We need the screw that turns a motor's rotation into carriage travel. All positions run along its axis from the mounting plate's front face, positive toward the drive end.

- Nut: Acme 3/8-10, two starts, right hand, 12 mm long; its tip-side face travels from -287.6 to -17.6.
- Tip bearing: 5 mm bore, from -297 to -292, pressed on from the tip.
- Drive bearing: 8 mm bore, from -0.15 to 10.85. A collar with a 1 mm web sits in front of it and needs a shoulder.
- A support ring ends at 12.05. Behind it a 5/16-24 lock nut, 6.35 mm high, is tightened to 3 N m while the screw is held still.
- Pulley: 6 mm bore, from 20 to 28.5, with M3 set screws at 25.5, two at right angles.

It sees 540 N of thrust either way, 0.68 N m and 975 rpm, in grease and clean air. Make 300 a year.

Clean air and grease suit 303 stainless, which also turns well. Ground 3/8 in bar already has the thread's 9.525 mm outside diameter, so only the ends are turned before the two starts are cut.

The root is 6.7 mm. With the nut at the tip, about 290 mm of screw is in compression and buckles at 2.2 kN, against 540 N.

The bearing seats are ground: 7.997 mm for a close slip fit, and 5.007 mm for a press fit. A plain 6.6 mm neck, just under the root, gives the tip bearing its shoulder and the thread a clean start.

At the drive end the diameters step down from 9.525 to 7.997, 7.94 and 5.98 mm, so the parts there go on from that end. The pulley stops against the end of the 7.94 mm length, which carries the lock nut's thread. Two opposite flats, 0.5 mm deep, leave 4.98 mm across. One takes a set screw, and together they take a 5 mm spanner while the lock nut is tightened.

The part in build123d (millimetres):

```python
"""Lead screw."""

import math
from build123d import *

EDGE = 0.3  # edge break and lead-in
LEAD_IN = 0.5
SLIP_PLAY = 0.02
RECESS_FLOOR = 20
SET_ANGLES = (90, 0)
FLAT_DEPTH = 0.5  # under the pulley's first set screw, and again opposite it
DRIVE_BEARING = (8, 22, 11, 12)  # 30/8-2Z, two rows in angular contact on one inner ring, C0 about 2.6 kN
TIP_BEARING = (5, 14, 5, 7.4)  # 605
BEARING_FROM = -0.15
BEARING_TO = BEARING_FROM + DRIVE_BEARING[2]
COLLAR_WEB = 1
LOCK_D = 7.94
SCREW_D, SCREW_ROOT_D, PITCH, STARTS, ACME_ANGLE = 9.525, 6.7, 2.54, 2, 29  # cut, not rolled
LEAD = PITCH * STARTS
ACME_ROOT_W = 0.95
THREAD_FROM, SHOULDER_Z = -286, BEARING_FROM - COLLAR_WEB
FIRST_GROOVE, GROOVE_TURNS = THREAD_FROM - PITCH / 2, 56
NECK_D, NECK_END = 6.6, -292
TIP_END = NECK_END - TIP_BEARING[2]
JOURNAL_D, TIP_D = 7.997, 5.007  # ground to h5 and m5
CENTRE_D, CENTRE_DEPTH = 2, 1.73  # 60 degree centre holes
LOCK_THREAD_TO = RECESS_FLOOR
PULLEY_BORE, SCREW_END, SCREW_FLAT_FROM = 6, 31.5, 23  # two flats take a 5 mm spanner against the lock nut
PULLEY_SEAT_D = PULLEY_BORE - SLIP_PLAY


def outline(points, plane=Plane.XY):
    with BuildSketch(plane) as sketch:
        with BuildLine():
            Polyline(*points, close=True)
        make_face()
    return sketch.sketch


def half_section(points):
    """The section (radius, z) of a round piece."""
    return outline(points, Plane.XZ)


def flat_section(d, z, angle):
    """What is milled off a shaft for a set screw."""
    x = d / 2 - FLAT_DEPTH
    return outline([(x, -d), (d, -d), (d, d), (x, d)], Plane((0, 0, z), x_dir=(*polar(1, angle), 0)))


def acme_grooves(root_d, mouth_d, z0, turns):
    """So many turns of each start's groove, upward from z0, where one of them lies on +x."""
    root, mouth = root_d / 2, mouth_d / 2
    narrow = ACME_ROOT_W / 2
    wide = narrow + abs(mouth - root) * math.tan(math.radians(ACME_ANGLE / 2))
    with BuildPart(mode=Mode.PRIVATE) as turn:
        with BuildLine() as path:
            Helix(LEAD, LEAD, root)
        sweep(half_section([(root, -narrow), (mouth, -wide), (mouth, wide), (root, narrow)]), path.line, is_frenet=True)
    return [Pos(0, 0, z0 + k * LEAD) * Rot(0, 0, 360 * start / STARTS) * turn.part.solid() for k in range(turns) for start in range(STARTS)]


def screw_tip_profile(stock=0):
    tip, neck, crest = TIP_D / 2 + stock, NECK_D / 2, SCREW_D / 2
    return [(tip - EDGE - stock, TIP_END), (tip, TIP_END + EDGE + stock), (tip, NECK_END), (neck, NECK_END), (neck, THREAD_FROM),
            (crest - LEAD_IN, THREAD_FROM), (crest, THREAD_FROM + LEAD_IN)]


def screw_drive_profile(stock=0):
    seat, lock, journal = PULLEY_SEAT_D / 2, LOCK_D / 2, JOURNAL_D / 2 + stock
    return [(SCREW_D / 2, SHOULDER_Z), (journal, SHOULDER_Z), (journal, BEARING_TO), (lock, BEARING_TO + EDGE),
            (lock, LOCK_THREAD_TO - LEAD_IN), (lock - LEAD_IN, LOCK_THREAD_TO), (seat, LOCK_THREAD_TO),
            (seat, SCREW_END - EDGE), (seat - EDGE, SCREW_END)]


with BuildPart() as screw:
    revolve(half_section([(0, TIP_END + CENTRE_DEPTH), (CENTRE_D / 2, TIP_END), *screw_tip_profile(),
                          *screw_drive_profile(), (CENTRE_D / 2, SCREW_END), (0, SCREW_END - CENTRE_DEPTH)]), Axis.Z)
    for angle in (SET_ANGLES[0], SET_ANGLES[0] + 180):
        extrude(flat_section(PULLEY_SEAT_D, SCREW_FLAT_FROM, angle), SCREW_END, mode=Mode.SUBTRACT)
    add(acme_grooves(SCREW_ROOT_D, SCREW_D + 0.4, FIRST_GROOVE, GROOVE_TURNS), clean=False, mode=Mode.SUBTRACT)

result = screw.part
```
